A vacuum gripper with a quick clamp has to go on a robot's standard tool face, and this piece sits between them. Taking the tool face as datum, it offers a 50 H7 recess 6 mm deep, six M8 threads 11 mm deep on an 80 mm circle from 30°, and an 8 mm pin hole 9 mm deep at 0° on that circle. The gripper has a flat face with a rim 108 mm across, 2 mm thick at its edge and 3 mm at 100 mm across, and an 8.1 mm pin hole 5 mm deep, 40 mm off the axis. A two-part collar grips that rim together with its mirror image on this piece. The load is 30 kg, centred up to 100 mm from the tool face, and 151 Nm of twist when the wrist's brake catches. Yearly need: 1,000.

Two interfaces fix the ends; the thickness between them is free. I take 16 mm. The M8 heads sink into 9 mm counterbores, 1 mm below the gripper's face, and 7 mm of metal stays under them. M8 x 16 screws then reach 9 mm into the tool face.

A pilot 49.96 mm across and 4 mm high centres the piece without touching the recess's floor. One 8 mm dowel, pressed through the full thickness, enters both neighbours, so the gripper always returns at the same angle, within the hole's play of 0.1 / 40 rad = 0.14°. At 151 Nm it carries 151 / 0.04 = 3.8 kN, which averages 3800 / (8 × 16) = 30 MPa along the hole, with more at its gripper end.

The rim slopes 1 mm over 4 mm of radius, so closing the collar wedges the two faces together. The piece is turned from 6061 bar, drilled and anodised. The pin hole is placed from the turned pilot within a 0.02 mm zone, because pilot and pin must enter together.

The model, in build123d:

```python
"""Gripper adapter."""

import math
from types import SimpleNamespace as Sizes
from build123d import *

LEAD_IN = 0.5
SLIP = 0.04  # play of a pilot or a bonded seat, on the diameter
PRESS = 0.02  # interference, on the diameter
METRIC = {m: Sizes(pitch=p, core=c, clear=h, head=k, key=a) for m, p, c, h, k, a in [
    (3, 0.5, 2.5, 3.4, 5.5, 2.5), (4, 0.7, 3.3, 4.5, 7, 3), (5, 0.8, 4.2, 5.5, 8.5, 4),
    (6, 1, 5, 6.6, 10, 5), (8, 1.25, 6.8, 9, 13, 6), (10, 1.5, 8.5, 11, 16, 8)]}


def around(count, first=0):
    return [first + 360 * k / count for k in range(count)]


def polar(r, angle, *z):
    return (r * math.cos(math.radians(angle)), r * math.sin(math.radians(angle)), *z)


ISO_FACE = Sizes(r=50, recess=25, recess_depth=6, screws=40, angles=around(6, 30), pin=8)  # ISO 9409-1-80-6-M8
ADAPTER, ADAPTER_SEAT = 16, 7
VEE = Sizes(r=54, root=3, tip=2)  # the rim on the adapter and its like on the gripper, which the collar wedges together


def section(points):
    """A half section in the XZ plane from (r, z) or (r, z, corner radius)."""
    with BuildSketch(Plane.XZ) as sketch:
        Polygon(*[p[:2] for p in points], align=None)
        for r, z, radius in (p for p in points if len(p) == 3):
            fillet(sketch.vertices().sort_by_distance((r, z, 0))[0], radius)
    return sketch.sketch


def turn(points, mode=Mode.ADD):
    revolve(section(points), Axis.Z, mode=mode)


def circles(places, d, plane):
    with BuildSketch(plane) as sketch:
        with Locations(*places):
            Circle(d / 2)
    return sketch.sketch


def on_circle(r, angles):
    return [polar(r, a) for a in angles]


def holes(places, d, start, end):
    extrude(circles(places, d, Plane.XY.offset(start)), end - start, mode=Mode.SUBTRACT)


def adapter_profile():
    f, c, pilot = ISO_FACE, LEAD_IN, ISO_FACE.recess - SLIP / 2
    return [(pilot - c, 4), (pilot, 4 - c), (pilot, 0), (f.r - c, 0), (f.r, -c), (f.r, VEE.root - ADAPTER), (VEE.r, VEE.tip - ADAPTER), (VEE.r, -ADAPTER)]


f = ISO_FACE
with BuildPart() as part:  # mates with ISO 9409-1-80-6-M8; its pin goes on into the gripper
    turn([(0, 4), *adapter_profile(), (0, -ADAPTER)])
    holes(on_circle(f.screws, f.angles), METRIC[8].clear, -ADAPTER, 0)
    holes(on_circle(f.screws, f.angles), 14, -ADAPTER, -ADAPTER_SEAT)
    holes([(f.screws, 0)], f.pin - PRESS, -ADAPTER, 0)

result = part.part
```
